A load roller in the fork of a pallet truck runs on two ball bearings with 20 mm bores, each 22.2 mm wide, their outer faces 55 mm either side of the middle. Design the fixed axle that carries them; 600 are needed a year. It sits in reamed 20 mm bores of a cast arm, from 55.8 to 72 mm on each side. An M6 set screw comes in radially at ±64.5 mm. The fork's walls stand 73.6 mm from the middle. With a badly placed pallet the roller carries 12.9 kN. The axle must push out when the bearings are changed, after years in dust and floor dirt. For that the fork is fully raised and propped with its roller off the floor; the arm then holds the axle below the walls.

Bending decides the material. Each bearing passes 6.45 kN to the axle 20 mm inside the middle of its support. That gives 129 N m, or 129,000 / 781 = 165 MPa on a 20 mm pin. Hardened 42CrMo4 carries this with reserve, and its ground surface resists wear under the inner rings.

The pin is turned, hardened and ground to 19.96 mm, so it slides through bearings and arm. It is 144 mm long, flush with the arm, and clears the fork's walls by 1.6 mm at each end.

A groove 6.4 mm wide and 1.5 deep takes each set screw, which stops the axle from sliding. Any burr that the screw raises stays below the surface, so it doesn't hold the axle back. Rust can: the steel is bare, and damp dirt creeps into the 0.04 mm of play. Left dry, the axle may seize. Axle and bores are therefore coated with anti-seize paste at assembly, and again whenever the bearings are changed. The set screws' holes are then wiped clean, so that thread locker holds in them. Both ends are chamfered by 1 mm for entry.

The model, in CadQuery:

```python
"""Roller axle, fitted with anti-seize paste."""

import cadquery as cq

PIN_D = 20
PIN_PLAY = 0.04
ARM_WIDE = 72
LOCK_X, GROOVE = (36, 34, 64.5), (6.4, 1.5)  # set screws' distances from the middle, of which the last is this axle's; width and depth of its grooves

diameter = PIN_D
start = -ARM_WIDE
end = ARM_WIDE
grooves = [-LOCK_X[2], LOCK_X[2]]

radius, wide, floor = (diameter - PIN_PLAY) / 2, GROOVE[0], diameter / 2 - GROOVE[1]
cuts = [p for z in grooves for p in ((radius, z - wide / 2), (floor, z - wide / 2), (floor, z + wide / 2), (radius, z + wide / 2))]
pin = (
    cq.Workplane("XZ")
    .polyline([(0, start), (radius - 1, start), (radius, start + 1), *cuts, (radius, end - 1), (radius - 1, end), (0, end)])
    .close()
    .revolve(360, (0, 0, 0), (0, 1, 0))
)

result = pin
```
